Two hooking studs, a slide catch and a key ring all sit on this plate, the mating face of the fork half of a two-part cutlery handle, needed 200,000 times a year. From the fork's pivot, y along the handle, it takes stud tails of 1.8 mm at (1, 11.5) and (-4, 64), flush on the fork's side, and pin tails of 2.3 mm at (0, 0) and 1.8 mm at (-2.5, 18.5), (-6.5, 46) and (-0.9, 84), flush on the other side, where the opposite half slides 0.1 mm away. That half has a window 7 mm wide, centred on x = 2.75, from y = 72 to 78, and the catch must engage its far edge so that the plate stays put until pushed 4 mm toward +y by hand; the ring, whose double wire measures 1 x 1.64 mm, hangs beyond the handle's end at y = 93.5, and everything is washed often. Over the catch, the fork's side has 1.65 mm of free height.

I cut the catch from the plate itself, which saves a spring and its fixing. That calls for hard stainless 301, here 0.7 mm thick.

A tongue 5.5 mm wide is rooted at y = 60 and ends in a bent knee that dips 0.6 mm into the window. Set down 2 degrees at its root, it presses with an estimated 12 N. The program draws it so, as the die must leave it; fitted, the window's edge presses it back level. A plate bent with a level tongue would not press at all. To release, it lifts 0.6 mm more: 1.15 mm in all over 15.7 mm, or about 1,000 MPa, which soft strip would not stand. The knee's inside radius is 4.2 mm, six thicknesses, so that hard strip bends without cracking.

The stud holes are countersunk on the fork's side and the pin holes on the other, each 0.45 mm deep, so every tail ends flush. A 5 mm lug at the end has a 2.8 mm hole, which passes both turns of the ring. A progressive die pierces, bends and blanks the plate.

The part in FreeCAD (millimetres):

```python
"""Stud liner, mating face down, with its tongue free: set down 2 degrees at its root, and pressed back level when fitted."""

import math
import FreeCAD as App
import Part
from FreeCAD import Vector

MATE_T = 0.7  # the two mating liners have nothing behind them
HALF_GAP = 0.1  # between the mating faces
SIDE = 9.5  # half the width at the pivot
TOP = 93.5
BACK = [(-14.6, 70, 52), (-SIDE, 28, 100)]
HANDLE = [(11, 73, 50), (9, TOP, 6.8), (-1.5, TOP, 6.8), *BACK, (-SIDE, -5.3, 8), (SIDE, -12.2, 3.8)]
WAIST = [(SIDE, 29, 25), (5.3, 44, 25)]  # narrows this plate and the one that it slides on
LUG_AT, LUG_D, LUG_HOLE = (3.8, 95.1), 5, 2.8  # on the stud liner, so that the ring slides away with the fork half
PIVOT, STOP_PIN, MID_PIN, TAIL_PIN = (0, 0), (-2.5, 18.5), (-6.5, 46), (-0.9, 84)
SPRING_PINS = [MID_PIN, TAIL_PIN, STOP_PIN]
PIVOT_TAIL, PIN_TAIL = 2.3, 1.8  # holes in the mating liners, for the tails of pins and studs
TAIL_HOLES = [(PIVOT, PIVOT_TAIL), *[(at, PIN_TAIL) for at in SPRING_PINS]]
SINK = 0.45  # depth of their 90 degree countersinks
LOCK_STUD, FAR_STUD = (1, 11.5), (-4, 64)
STUDS = [LOCK_STUD, FAR_STUD]
TONGUE_X, TONGUE_W, TONGUE_ROOT, TONGUE_FLAT = 2.75, 5.5, 60, 12
TONGUE_SLOT, TONGUE_CUT = 1.2, 21  # width and length of the U round it
TONGUE_FREE = 2  # degrees that it is set down at its root; fitted, it is pressed back level
KNEE_R = 4.2  # inside: hard strip bends at six thicknesses
KNEE_DOWN, KNEE_UP, KNEE_TIP = 17, 50, 1  # degrees of its two bends, and the straight at its end
KNEE_DEPTH = 0.6  # into the window
KNEE_SPAN, KNEE_SLOPE = 2 * KNEE_R + MATE_T, math.radians(KNEE_DOWN)
KNEE_LEG = (HALF_GAP + KNEE_DEPTH - KNEE_SPAN * (1 - math.cos(KNEE_SLOPE))) / math.sin(KNEE_SLOPE)  # the straight between the bends
TONGUE_LEG = TONGUE_FLAT - math.radians(TONGUE_FREE) * (KNEE_R + MATE_T / 2)  # the straight from the root's bend to the knee
CORNER_R = 0.8


def shape(corners):
    """A face with these corners, each with its radius."""
    points = [Vector(x, y, 0) for x, y, r in corners]
    bends = []
    for i, (x, y, r) in enumerate(corners):
        at = points[i]
        back = (points[i - 1] - at).normalize()
        ahead = (points[(i + 1) % len(points)] - at).normalize()
        inward = (back + ahead).normalize()
        half = back.getAngle(ahead) / 2
        reach = r / math.tan(half)
        bends.append((at + back * reach, at + inward * (r / math.sin(half) - r), at + ahead * reach))
    edges = []
    for before, bend in zip(bends[-1:] + bends, bends):
        edges += [Part.makeLine(before[-1], bend[0]), Part.Arc(*bend).toShape()]
    return Part.Face(Part.Wire(edges))


def upright_edges(solid):
    return [e for e in solid.Edges if abs(e.tangentAt(e.FirstParameter).z) > 0.99]


def tongue_cut():
    """The opening for the detent's tongue, back to its root; the bent strip is added in it."""
    r, inner = TONGUE_SLOT / 2, TONGUE_W / 2
    outer = inner + TONGUE_SLOT
    left_in, left_out, left_end = Vector(-inner, 0, 0), Vector(-outer, 0, 0), Vector(-outer, TONGUE_CUT, 0)
    right_in, right_out, right_end = Vector(inner, 0, 0), Vector(outer, 0, 0), Vector(outer, TONGUE_CUT, 0)
    outline = Part.Wire([
        Part.Arc(left_in, Vector(-inner - r, -r, 0), left_out).toShape(),
        Part.makeLine(left_out, left_end),
        Part.makeLine(left_end, right_end),
        Part.makeLine(right_end, right_out),
        Part.Arc(right_out, Vector(inner + r, -r, 0), right_in).toShape(),
        Part.makeLine(right_in, left_in),
    ])
    opening = Part.Face(outline).extrude(Vector(0, 0, MATE_T))
    ends = [e for e in upright_edges(opening) if e.CenterOfMass.y > TONGUE_CUT - 0.01]
    return opening.makeFillet(CORNER_R, ends).translated(Vector(TONGUE_X, TONGUE_ROOT, 0))


def in_lug_corner(edge):
    at = edge.CenterOfMass
    return abs(math.dist((at.x, at.y), LUG_AT) - LUG_D / 2) < 0.01 and at.y < TOP


def across(y, z, slope):
    """The lower and upper points of the strip's side, where its middle has this place and slope."""
    at = Vector(TONGUE_X - TONGUE_W / 2, y, z)
    up = Vector(0, -math.sin(slope), math.cos(slope)) * (MATE_T / 2)
    return at - up, at + up


def csk_hole(at, d, z, direction):
    """A countersunk hole through the liner, from the face at this height."""
    start = Vector(*at, z)
    sink = Part.makeCone(d / 2 + SINK, d / 2, SINK, start, direction)
    return sink.fuse(Part.makeCylinder(d / 2, MATE_T, start, direction))


liner = shape(HANDLE + WAIST).extrude(Vector(0, 0, MATE_T))
liner = liner.fuse(Part.makeCylinder(LUG_D / 2, MATE_T, Vector(*LUG_AT, 0))).removeSplitter()
liner = liner.makeFillet(CORNER_R, [e for e in upright_edges(liner) if in_lug_corner(e)])
liner = liner.cut(tongue_cut())
liner = liner.cut(Part.makeCylinder(LUG_HOLE / 2, MATE_T, Vector(*LUG_AT, 0)))

# the free tongue and its knee, seen from the side
y, z, slope = TONGUE_ROOT, MATE_T / 2, 0
root = across(y, z, slope)
lower, upper = [], []
for angle, straight in ((-TONGUE_FREE, TONGUE_LEG), (-KNEE_DOWN, KNEE_LEG), (KNEE_UP, KNEE_TIP)):
    r = math.copysign(KNEE_R + MATE_T / 2, angle)
    end = slope + math.radians(angle)
    bend = [
        across(y + r * (math.sin(a) - math.sin(slope)), z + r * (math.cos(slope) - math.cos(a)), a)
        for a in (slope, (slope + end) / 2, end)
    ]
    y += r * (math.sin(end) - math.sin(slope))
    z += r * (math.cos(slope) - math.cos(end))
    y += straight * math.cos(end)
    z += straight * math.sin(end)
    tip = across(y, z, end)
    for side, arc, last in zip((lower, upper), zip(*bend), tip):
        side += [Part.Arc(*arc).toShape(), Part.makeLine(arc[-1], last)]
    slope = end

section = Part.Wire([Part.makeLine(*root), *upper, Part.makeLine(*reversed(tip)), *reversed(lower)])
strip = Part.Face(section).extrude(Vector(TONGUE_W, 0, 0))
liner = liner.fuse(strip)

for at, d in TAIL_HOLES:
    liner = liner.cut(csk_hole(at, d, 0, Vector(0, 0, 1)))

for at in STUDS:
    liner = liner.cut(csk_hole(at, PIN_TAIL, MATE_T, Vector(0, 0, -1)))

result = liner.removeSplitter()
Part.show(result)
```
